- Keeps an infrared lamp's light from leaking inside the wing of a toy quadcopter, where a receiver sits close by. The beam must leave freely.
- Datum: the lamp's axis at the shroud's mouth; depths run inward.
- Lamp: 3.0 mm round, tip at 0.8 mm depth. Its rim is 3.8 mm across, from 5.0 to 6.0 mm depth, and its legs turn down from 7.0 mm.
- Wing tip: a wall from about 0.3 to 1.1 mm depth with a 6.26 mm round window. The window is split across its middle between two shells that close on it.
- Circuit board: 3.6 mm below the axis.
- Must not fall out, in or off in 1.5 m falls.
- 400,000 a year.

Black TPE blocks the light and stretches over the lamp, so the shroud needs neither glue nor a clip. It is injection moulded as one round piece.

The bore grips the 3.0 mm lamp at 2.8 mm. Toward the mouth it flares to 4.5 mm, to leave the beam free. Behind, a hood runs 0.6 mm past the lamp's rim, because light also escapes from the back of the package. It ends at 6.6 mm, short of the legs.

The front is 6.2 mm across and fills the window. A 6.9 mm flange behind the wall is too big to pass it, and the lamp's rim keeps the shroud from sliding inward. The flange's radius of 3.45 mm clears the board.

The mould parts round the flange, with a core pin from each end.

CAD program (CadQuery, mm):

```python
"""Shroud. A black rubber tube that hoods a wing lamp from its tip to behind its rim. Its mouth lies on z = 0, and its flange behind the wing's tip."""

import cadquery as cq

SHROUD_D, SHROUD_L, SHROUD_NECK, SHROUD_HOOD, FLANGE_D, FLANGE_T = 6.2, 5.0, 1.35, 1.6, 6.9, 0.8
LAMP_D = 3.0
LAMP_RIM_D = 3.8

r, grip, rim, back, end = SHROUD_D / 2, LAMP_D / 2 - 0.1, LAMP_RIM_D / 2, SHROUD_NECK + FLANGE_T, SHROUD_L + SHROUD_HOOD
outside = [(r - 0.2, 0), (r - 0.04, 0.25), (r, SHROUD_NECK), (FLANGE_D / 2, SHROUD_NECK), (FLANGE_D / 2, back), (rim + 0.85, back + 0.4), (rim + 0.75, end)]
inside = [(rim + 0.1, end), (rim + 0.02, SHROUD_L), (grip + 0.3, SHROUD_L), (grip, SHROUD_L - 0.3), (grip, SHROUD_L - 2.2)]

result = (
    cq.Workplane("XZ")
    .polyline([(r - 0.85, 0), *outside, *inside])
    .close()
    .revolve(360, (0, 0, 0), (0, 1, 0))
)
```
